Two track beams butt end to end over a common support, and something has to tie them together and keep their side faces in line. Only the outer side face is free to reach.

Take the joint line at mid-height as datum. Each beam is 350 mm high with 20 mm corner radii and a 10 mm wall. Each has four M10 threads, at 50 and 130 mm from the joint and 50 mm above and below mid-height.

The support carries the vertical load. The tie must take the pull or push along the track, at worst about 45 kN when a bridge runs into an end stop. The fitter needs a little play to line the beams up on site. Indoors, 60 a year.

A flat plate across the joint does this job, screwed to both beams from outside. It is S235, 340 × 200 × 12 mm, laser-cut with 10 mm corner radii, and its eight holes are drilled.

The holes are 11 mm for M10 screws, which gives the fitter half a millimetre each way. The outer holes keep 40 mm to the plate's ends and 50 mm to its long edges. At 200 mm high it lies well inside the 310 mm flat of the beam's side.

At 45 kN the section through two holes carries 45,000 / ((200 − 22) × 12) = 21 MPa. Each of the four screws on one side of the joint sees under 12 kN of shear, even if the supports take none of the force.

The part in FreeCAD (millimetres):

```python
"""Splice plate."""

import FreeCAD as App
import Part
from FreeCAD import Vector

RIB = 12
CLEAR = {3: 3.4, 4: 4.5, 5: 5.5, 6: 6.6, 8: 9, 10: 11, 12: 13.5, 16: 17.5, 20: 22, 24: 26}
SIDES = (-1, 1)


def grid(xs, ys):
    return [(x, y) for x in xs for y in ys]


SPLICE, SPLICE_ALONG, SPLICE_UP = (340, 200, RIB), (50, 130), (-50, 50)  # on the outer face


def boss(d, z0, z1, points):
    """Cylinders from z0 to z1 at the points of a plane."""
    return [Part.makeCylinder(d / 2, z1 - z0, Vector(x, y, z0)) for x, y in points]


def holes(shape, d, points, z0=-1, z1=70):
    return shape.cut(boss(d, z0, z1, points))


size = SPLICE
drilled = [(CLEAR[10], grid([s * z for s in SIDES for z in SPLICE_ALONG], SPLICE_UP))]
radius = 10

plate = Part.makeBox(size[0], size[1], size[2], Vector(-size[0] / 2, -size[1] / 2, 0))
corners = [e for e in plate.Edges if e.BoundBox.ZLength > size[2] / 2]
plate = plate.makeFillet(radius, corners)
for d, points in drilled:
    plate = holes(plate, d, points)

result = plate
Part.show(result)
```
